The fixed horizontal tail of a 675 g aircraft keeps it level in pitch and carries the elevator.

Datum: leading edge on the centreline, in the chord plane; mm aft.

- Area with the elevator at least 2.5 square decimetres, for a force of 5.4 N at 25 m/s.
- Elevator 246 wide, hinged at 63, ending at 97, moving 21 degrees each way on a film 210 x 14.
- A two-part bracket clamps the middle, out to 25 each side. Its screw bosses, up to 5 across, pass through at 7 and 52.
- A servo, 8.4 wide, passes upright through the middle from 18 to 38.
- A carbon rod, 2 across and 260 long, goes in from below at 45.5, its axis 2 under the chord plane.
- Grass landings, and knocks in a vehicle locker.
- 5,000 a year.

Knocks and low weight at the far end of the aircraft both point to bead foam. It is steam moulded and parted in the chord plane, with the servo well and screw holes formed in the same shot.

The span is 320 mm. The chord falls from 97 mm in the middle to 78 mm near the tips, about 2.8 square decimetres with the elevator. The section is symmetrical and nominally 8% thick.

The servo well weakens the middle, and foam alone would flex. Outside the bracket each half carries about 2.2 N at 65 mm, or 0.14 Nm. The rod alone would see 0.14 Nm / 0.785 mm³ = 180 MPa, which carbon bears. It is glued into a slot open below.

The elevator's bay is 252 mm wide, so 3 mm stays free at each end. Its edge is bevelled for the travel and then slit 0.4 mm wide to take half the film. The tips run on beside the elevator and guard its ends.

The model, in CadQuery:

```python
"""Tailplane. Y runs aft and Z up; the brief's datum, the leading edge on the centreline, lies at y = 366."""

import math
import cadquery as cq

DRAFT = 1
GLUE = 0.05
BOSS_D = 4.4
TRAIL_EDGE = 3  # the least wall of moulded foam
END_GAP = 3
HINGE_GAP, HINGE_BEVEL, UNDER_BEVEL = 1.4, 12, 22
HINGE_STRIP_L = 210
STRIP_W = 14
HINGE_SLIT, HINGE_SLIT_DEEP, HINGE_SLIT_R = 0.4, STRIP_W / 2 + 0.3, 12  # width, depth from the hinge line, radius of its run-out
TAIL_LEAD, TAIL_TRAIL, TAIL_PANEL, TAIL_THICK = 366, 463, (148, 385), 0.08
TAIL_TIP = [(153, 386.5, TAIL_TRAIL, 0.95), (157, 390, TAIL_TRAIL, 0.78), (159, 395, TAIL_TRAIL, 0.55), (160, 402, TAIL_TRAIL, 0.2)]
ELEVATOR_Y, ELEVATOR_HALF = 429, 123
STIFFENER_D, STIFFENER_L, STIFFENER_Y, STIFFENER_Z = 2, 260, 411.5, -2
STACK_Y = (373, 418)
TAIL_SERVO_Y = 389
SERVO = (20, 8.4, 17)
SERVO_AXIS = 5
SIDES = (1, -1)


def tan(degrees):
    return math.tan(math.radians(degrees))


def prism(length, width, y, levels, z=0):
    """A rectangle centred on y, true at height z, drawn through the levels above and below it; its walls lean outward by the draft."""
    wires = []
    for level in levels:
        lean = 2 * abs(level) * tan(DRAFT)
        wires.append(cq.Workplane("XY", origin=(0, y, z + level)).rect(length + lean, width + lean).val())
    return cq.Workplane(obj=cq.Solid.makeLoft(wires, True))


def peg(y, d, root):
    """A round core pin, of diameter d at z = 0 and thicker toward its root."""
    height = abs(root)
    return cq.Solid.makeCone(d / 2, d / 2 + height * tan(DRAFT), height, cq.Vector(0, y, 0), cq.Vector(0, 0, math.copysign(1, root)))


def airfoil(station, nose, tail, thick):
    """A NACA four-digit section of the given thickness in mm, with a blunt trailing edge."""
    def point(u, way):
        s = 0.01 * u + 0.99 * u * u
        half = 5 * thick * (0.2969 * u - 0.126 * u ** 2 - 0.3516 * u ** 4 + 0.2843 * u ** 6 - 0.1036 * u ** 8) + TRAIL_EDGE / 2 * s
        return cq.Vector(station, nose + s * (tail - nose), way * half)

    edges = [cq.Edge.makeSpline([point(k / 14, way) for k in range(15)], parameters=list(range(15))) for way in SIDES]
    return cq.Wire.assembleEdges([*edges, cq.Edge.makeLine(edges[0].endPoint(), edges[1].endPoint())])


def tail_section(x):
    nose = TAIL_LEAD + (TAIL_PANEL[1] - TAIL_LEAD) * abs(x) / TAIL_PANEL[0]
    return airfoil(x, nose, TAIL_TRAIL, TAIL_THICK * (TAIL_TRAIL - nose))


def tail_panel(half):
    return cq.Solid.makeLoft([tail_section(x) for x in (-half, 0, half)], True)


def hinge_room():
    """All that lies aft of the bevelled fixed edge of the hinge line."""
    gap = HINGE_GAP / 2
    profile = [(-gap - 12 * tan(UNDER_BEVEL), -12), (-gap, 0), (-gap - 16 * tan(HINGE_BEVEL), 16), (80, 16), (80, -12)]
    return cq.Workplane("YZ", origin=(0, ELEVATOR_Y, 0)).polyline(profile).close().extrude(160, both=True)


def hinge_slit():
    """The slit in the fixed edge that takes one half of a hinge strip."""
    return (
        cq.Workplane("XY", origin=(0, ELEVATOR_Y - HINGE_SLIT_DEEP + HINGE_SLIT_R, 0))
        .slot2D(HINGE_STRIP_L + 2 * HINGE_SLIT_R, 2 * HINGE_SLIT_R)
        .extrude(HINGE_SLIT / 2, both=True)
    )


def tail_servo_well(gap):
    return prism(SERVO[1] + 2 * gap, SERVO[0] + 2 * gap, TAIL_SERVO_Y - SERVO_AXIS + SERVO[0] / 2, (-10, 0, 10))


def stiffener_slot():
    floor = STIFFENER_Z + STIFFENER_D / 2
    return prism(STIFFENER_L + 1, STIFFENER_D + 2 * GLUE, STIFFENER_Y, (-10 - floor, 0), floor)


thick = TAIL_THICK * (TAIL_TRAIL - TAIL_PANEL[1])
tip = cq.Solid.makeLoft([tail_section(TAIL_PANEL[0]), *(airfoil(x, a, b, thick * share) for x, a, b, share in TAIL_TIP)])
elevator_room = hinge_room().intersect(prism(2 * (ELEVATOR_HALF + END_GAP), 80, 440, (-11, 0, 15)))

tail = (
    cq.Workplane(obj=tail_panel(TAIL_PANEL[0]))
    .union(cq.Workplane(obj=tip))
    .union(cq.Workplane(obj=tip.mirror("YZ")))
    .cut(elevator_room)
    .cut(hinge_slit())
    .cut(tail_servo_well(0.3))
    .cut(stiffener_slot())
)
for y in STACK_Y:
    for z in (10, -10):
        tail = tail.cut(cq.Workplane(obj=peg(y, BOSS_D + 0.8, z)))

result = tail
```
